- Keeps a toothed belt from running off its motor pulley; one sits on each side.
- Belt: HTD 5M, 9 wide, on 20 teeth. Tips 30.7 across, tooth roots 26.4, back of the belt 34.1.
- Pulley: a seat 25.05 across and 2.5 long on each side of the toothed face. The last 1 mm must stay free, to be staked over.
- Up to 5,400 rpm; side push of the belt about 15 N.
- The belt is hooked over the finished pulley with its drive slid in by 10 mm.
- 600 a year.

A plain ring does this job: 25 bore, 37 outside, 1.5 thick, turned and parted from 6061-T6 tube.

The bore gives 0.05 of interference on the seat, which lies below the tooth roots, so the ring covers the ends of the grooves completely. At 1.5 thick it leaves 1 mm of the seat for staking.

The outside stands 1.45 above the belt's back, enough to guide it, and only 3.2 above the tips, which the 10 mm of slide easily passes. Over its outer 2 mm the guiding face falls back by 0.5, so a belt that wanders meets a slope and not a corner.

The model, in build123d:

```python
"""Large flange."""

import math
from build123d import *

FLANGE_T = 1.5
LARGE_FLANGE = (25, 37)


def chamfered(corners):
    """The points of a profile; a third number on a corner is its chamfer."""
    points = []
    for k, (r, z, *size) in enumerate(corners):
        if not size:
            points.append((r, z))
            continue
        for other in (corners[k - 1], corners[(k + 1) % len(corners)]):
            step = size[0] / math.dist((r, z), other[:2])
            points.append((r + (other[0] - r) * step, z + (other[1] - z) * step))
    return points


def flange_profile(bore, d):
    """Its face at z = 0 guides the belt, and is eased at the rim."""
    return [(bore / 2, 0), (d / 2 - 2, 0), (d / 2, 0.5), (d / 2, FLANGE_T), (bore / 2, FLANGE_T)]


corners = flange_profile(*LARGE_FLANGE)

with BuildPart() as body:
    with BuildSketch(Plane.XZ):
        Polygon(*chamfered(corners), align=None)
    revolve(axis=Axis.Z)

result = body.part
```
